The cutting head of a laser cutter drags one end of a small cable chain from side to side. We need the piece that joins the chain to the head's carriage plate.

Datum: the carriage's top face and the head's axis, x along the travel, y to the rear. The carriage has two M4 threads at x = ±10, y = 82, and its rear edge is at y = 92. The chain is 24 mm wide, centred on y = 105, and its underside must lie at z = 40. It is fixed from above by two M3 screws at x = 0, y = 99 and 111, which reach 3.5 mm below the chain.

At full acceleration the chain pulls with up to 20 N along x. Keep the mass low, since the head carries it. 600 a year.

The chain sits higher than the carriage and behind its edge, so the natural shape is a Z: foot, upright and shelf. It is laser-cut and folded from one strip of DC01, then painted.

The 20 N pull acts along x, so the strip stands edge-on to it. At 34 mm wide and 3 mm thick, the upright sees 20 x 40 = 800 N·mm on 578 mm³, or 1.4 MPa. Strength therefore does not set the thickness. The M3 threads do: 3 mm gives them six turns, so the shelf needs no nuts.

The shelf's top is at z = 40 and it reaches from the upright to y = 117, the full width of the chain. Its bend ends at y = 96, only 1.5 mm from the edge of the nearer M3 hole, and folding would pull that hole out of round. Both M3 holes are therefore left out of the laser-cut strip, and drilled 2.5 mm and tapped after folding. The foot is 18 mm long. That leaves the M4 screw heads flat metal clear of the bend. The edges of their holes are only 2.75 mm from it, less than the sheet's thickness, so these two holes are also drilled after folding, to 4.5 mm.

CAD program (CadQuery, mm):

```python
"""Chain bracket. About the head's axis, on top of the carriage."""

import cadquery as cq

SIDES = (1, -1)  # right, left
CLEAR = {3: 3.4, 4: 4.5, 5: 5.5, 6: 6.6, 8: 9, 10: 11, 12: 13.5}
BEND = 3  # the inside radius of every bend
Z_DECK = 742
BEAM = 50
BLOCK_H = 28
PLATE_T = 8
Z_Y_RAIL = Z_DECK + BEAM
Z_END_PLATE = Z_Y_RAIL + BLOCK_H
Z_X_BEAM = Z_END_PLATE + PLATE_T
Z_X_RAIL = Z_X_BEAM + BEAM
Z_CARRIAGE = Z_X_RAIL + BLOCK_H
X_CHAIN = (24, 14)
X_CHAIN_R = 38
Y_X_CHAIN = 105
CHAIN_BRACKET_T, CHAIN_BRACKET_SCREWS = 3, [(s * 10, 82) for s in SIDES]


def both(half):
    return (-half, half)


CHAIN_RISE = Z_X_RAIL + 2 * X_CHAIN_R - Z_CARRIAGE - PLATE_T

y, t = Y_X_CHAIN - X_CHAIN[0] / 2, CHAIN_BRACKET_T
outer = BEND + t

bracket = (
    cq.Workplane("YZ")
    .moveTo(y - 18, 0)
    .lineTo(y - outer, 0)
    .tangentArcPoint((outer, outer))
    .lineTo(y, CHAIN_RISE - outer)
    .tangentArcPoint((BEND, BEND))
    .lineTo(y + X_CHAIN[0], CHAIN_RISE - t)
    .lineTo(y + X_CHAIN[0], CHAIN_RISE)
    .lineTo(y + BEND, CHAIN_RISE)
    .tangentArcPoint((-outer, -outer))
    .lineTo(y - t, outer)
    .tangentArcPoint((-BEND, -BEND))
    .lineTo(y - 18, t)
    .close()
    .extrude(17, both=True)
)

screw_holes = cq.Workplane("XY").pushPoints(CHAIN_BRACKET_SCREWS).circle(CLEAR[4] / 2).extrude(t)
chain_holes = (
    cq.Workplane("XY", origin=(0, 0, CHAIN_RISE))
    .pushPoints([(0, Y_X_CHAIN + v) for v in both(6)])
    .circle(3 / 2)
    .extrude(-t)
)

result = bracket.cut(screw_holes).cut(chain_holes)
```
